- One of two folding blades on a rotor that turns anticlockwise seen from above.
- The rotor gives up to 45 N at 4,700 rpm, so 22.5 N a blade. Tip circle: 533 mm.
- Pivot: a 4 mm shoulder screw parallel to the rotor axis, 19 mm from it, held by plates 6 mm apart.
- Washers and a friction spring fill 1.5 mm of that gap.
- Two 6 mm spacers join the plates at 10.5 mm either side of the rotor axis, square to the line of the pivots. The blade should swing 115° each way before it meets them.
- Rain, salt, sun and knocks.
- 80,000 a year.

Spinning loads this blade far more than lift. At about 25 g, with its centre 114 mm from the axis, it pulls with about 0.7 kN at 4,700 rpm. I mould it in 30% glass-filled nylon.

The root is a 20 mm disc, 4.5 mm thick, with a 4.2 mm hole. Its net section is 15.8 × 4.5 = 71 mm², so the pull gives 10 MPa there and about 39 MPa of bearing pressure in the hole. The neck is only 17 mm wide at 15 mm from the pivot, which lets the blade swing 115° before a spacer stops it.

Further out the chord grows to 53 mm and narrows again to the tip. From 66 mm outward the angle falls from 25° to 8.5°, close to a constant pitch of 250 mm a turn. The tip rises 11 mm, so the outward pull works against the lift's bending. Edges keep at least 0.8 mm, so that the mould fills.

The part in FreeCAD (millimetres):

```python
"""Blade CCW."""

import math
import FreeCAD as App
import Part
from FreeCAD import Vector


def tan(degrees):
    return math.tan(math.radians(degrees))


SIDES = (1, -1)
PROPELLER_D = 533
PIVOT_R = 19
BLADE_ROOT_T = 4.5
BLADE = [  # from the pivot: station, leading edge, trailing edge, pitch angle, thickness, edge land, rise
    (3, 8, -8, 0, 4.1, 3.2, 0), (15, 8.5, -8.5, 1, 4.1, 2.8, 0), (29, 12, -13, 13, 4.1, 1.7, 0),
    (46, 17, -22, 24, 3.9, 1, 0.4), (66, 20, -28, 25, 3.6, 0.8, 1), (95, 20, -28, 19.5, 3.1, 0.8, 2.2),
    (130, 17, -25, 15, 2.6, 0.8, 4), (170, 13, -21, 12, 2.1, 0.8, 6.2), (208, 8, -17, 10, 1.7, 0.8, 8.5),
    (233, 3, -14.5, 9, 1.4, 0.8, 10), (PROPELLER_D / 2 - PIVOT_R, -4, -12, 8.5, 1.2, 0.8, 11)]


def blade_chord(station, hand):
    """Leading and trailing edge of a station."""
    x, lead, trail, angle, _, _, rise = station
    return [Vector(x, hand * y, rise + y * tan(angle)) for y in (lead, trail)]


def aerofoil(station, hand):
    (lead, trail), thickness, land = blade_chord(station, hand), station[4], station[5]
    shape = ((0, 0), (0.1, 0.62), (0.33, 1), (0.66, 0.7), (1, 0))  # share of the chord, share of the thickness
    camber = min(station[0] / 120, 0.4)
    upper, lower = ([lead + (trail - lead) * s + Vector(0, 0, side * land / 2 + (camber + side / 2) * t * (thickness - land)) for s, t in shape] for side in SIDES)
    steps = [s for s, _ in shape]
    top, bottom = Part.BSplineCurve(), Part.BSplineCurve()
    top.interpolate(Points=upper, Parameters=steps)
    bottom.interpolate(Points=lower, Parameters=steps)
    return Part.Wire([
        top.toShape(),
        Part.LineSegment(upper[-1], lower[-1]).toShape(),
        bottom.toShape(),
        Part.LineSegment(lower[0], upper[0]).toShape()])


hand = 1

blade = Part.makeLoft([aerofoil(station, hand) for station in BLADE], True, False, False, 8)
root = Part.makeCone(9.9, 10, BLADE_ROOT_T / 2 + 0.3, Vector(0, 0, -BLADE_ROOT_T / 2))
root = root.fuse(Part.makeCone(10, 9.9, BLADE_ROOT_T / 2 - 0.3, Vector(0, 0, 0.3))).removeSplitter()
part = blade.fuse(root).removeSplitter()
part = part.cut(Part.makeCylinder(2.1, 2 * BLADE_ROOT_T, Vector(0, 0, -BLADE_ROOT_T)))

result = part
Part.show(result)
```
